Design the hand-turned nut that sets the fineness of a coffee mill. It runs on the M6 x 1 foot of the vertical crankshaft, which has two flats 5 mm across, and carries the moving burr through a keyed plate. The plate's flat hub, 9.6 mm in diameter, rests on the nut's top. Beside the hub two sprung noses, 2.2 mm in radius and 2 mm long, press down at 10.5 mm radius, opposite each other, with their axes 2.1 mm above the nut's top when relaxed. Each step may move the burr by at most 0.1 mm, and turning must feel the same both ways. The spring load is up to 13 N, plus the thrust of cracking beans. Grounds fall all round from an outlet of 14.5 mm radius and must not pile up on the part. It is spun off by wet fingers for washing, in a run of 30,000 a year.

A thread that carries the burr and is spun off at every wash should be metal, while grip and ramps are cheapest moulded. So I mould acetal round a bought stainless M6 nut, with 1.9 mm of plastic above and below it to hold it in.

One turn moves the burr 1 mm, so at least ten steps are needed. Sixteen give 0.0625 mm each, and as an even number they let both opposite noses seat together. The ramps stand 0.8 mm high with 20-degree flanks on both sides, so the clicks feel alike either way.

The top disc is 26 mm in diameter, inside the 29 mm outlet, so grounds fall past it. Below it, four wings 2.2 mm thick span 24.5 mm for the fingers, on a 16 mm hub that leaves about 2 mm of plastic over the insert's corners. Hub and wings taper by 0.6 degrees to leave the mould.

CAD program (FreeCAD, mm):

```python
"""Adjusting nut. The origin is at half its height without the ramps; the top that the plate's hub rests on is at z = 4.5."""

from math import asin, cos, pi, radians, sin, tan

import FreeCAD as App
import Part
from FreeCAD import Vector

CORNER_R = 1
EDGE = 0.5
DRAFT = 0.6
DISC_D, DISC_T = 26, 2  # the nut's top
CLICKS, CLICK_R, CLICK_H, CLICK_FLANK = 16, (8.5, 12), 0.8, 20  # the nut's ring of ramps, which meet without lands up to 11.2 mm radius and leave narrow ones beyond
NUT_H, NUT_HUB_D, NUT_BORE, WINGS, WING_SPAN, WING_T = 9, 16, 7.5, 4, 24.5, 2.2
INSERT_AF, INSERT_H = 10, 5.2  # ISO 4032 M6


def make_nut_insert():
    r = INSERT_AF / 2 / cos(pi / 6)
    corners = [Vector(r * cos(i * pi / 3), r * sin(i * pi / 3), 0) for i in range(6)]
    hexagon = Part.makePolygon(corners + corners[:1])
    return Part.Face(hexagon).extrude(Vector(0, 0, INSERT_H))


def grip_profile(z, inset):
    """Hub with four wings and rounded corners, drawn in by inset all round."""
    hub, wing, corner = NUT_HUB_D / 2 - inset, WING_T / 2 - inset, CORNER_R + inset
    tip = (WING_SPAN - WING_T) / 2

    # centre of the rounding between a wing and the hub
    y = WING_T / 2 + CORNER_R
    angle = asin(y / (NUT_HUB_D / 2 + CORNER_R))
    x = y / tan(angle)
    middle = (angle - 3 * pi / 2) / 2
    mx, my = x + corner * cos(middle), y + corner * sin(middle)

    # one wing and the hub up to the next wing
    points = [
        (x, -wing),
        (tip, -wing),
        (tip + wing, 0),
        (tip, wing),
        (x, wing),
        (mx, my),
        (hub * cos(angle), hub * sin(angle)),
        (hub * cos(pi / 4), hub * sin(pi / 4)),
        (hub * sin(angle), hub * cos(angle)),
        (my, mx),
        (wing, x),
    ]
    edges = []
    for _ in range(WINGS):
        p = [Vector(px, py, z) for px, py in points]
        edges += [
            Part.LineSegment(p[0], p[1]).toShape(),
            Part.Arc(p[1], p[2], p[3]).toShape(),
            Part.LineSegment(p[3], p[4]).toShape(),
            Part.Arc(p[4], p[5], p[6]).toShape(),
            Part.Arc(p[6], p[7], p[8]).toShape(),
            Part.Arc(p[8], p[9], p[10]).toShape(),
        ]
        points = [(-py, px) for px, py in points]
    return Part.Wire(edges)


top = NUT_H / 2
half = CLICK_H / tan(radians(CLICK_FLANK))
groove = Part.Face(
    Part.makePolygon(
        [
            Vector(0, 0, top),
            Vector(0, half, top + CLICK_H),
            Vector(0, -half, top + CLICK_H),
            Vector(0, 0, top),
        ]
    )
).extrude(Vector(DISC_D / 2, 0, 0))

nut = Part.makeCylinder(CLICK_R[1], CLICK_H, Vector(0, 0, top))
nut = nut.cut(Part.makeCylinder(CLICK_R[0], CLICK_H, Vector(0, 0, top)))
nut = nut.fuse(Part.makeCylinder(DISC_D / 2, DISC_T, Vector(0, 0, top - DISC_T)))
for i in range(CLICKS):
    nut = nut.cut(groove.rotated(Vector(0, 0, 0), Vector(0, 0, 1), i * 360 / CLICKS))

grip = Part.makeLoft(
    [
        grip_profile(top - NUT_H, (NUT_H - DISC_T) * tan(radians(DRAFT))),
        grip_profile(top - DISC_T, 0),
    ],
    True,
    True,
)
nut = nut.fuse(grip)

# where the grip meets the underside of the disc
root = DISC_D / 2 - 0.5
root_box = App.BoundBox(-root, -root, top - DISC_T - 0.1, root, root, top - DISC_T + 0.1)
nut = nut.makeFillet(EDGE, [e for e in nut.Edges if root_box.isInside(e.BoundBox)])

nut = nut.cut(Part.makeCylinder(NUT_BORE / 2, 2 * NUT_H, Vector(0, 0, -NUT_H)))
nut = nut.cut(make_nut_insert().translated(Vector(0, 0, -INSERT_H / 2)))

result = nut.removeSplitter()
Part.show(result)
```
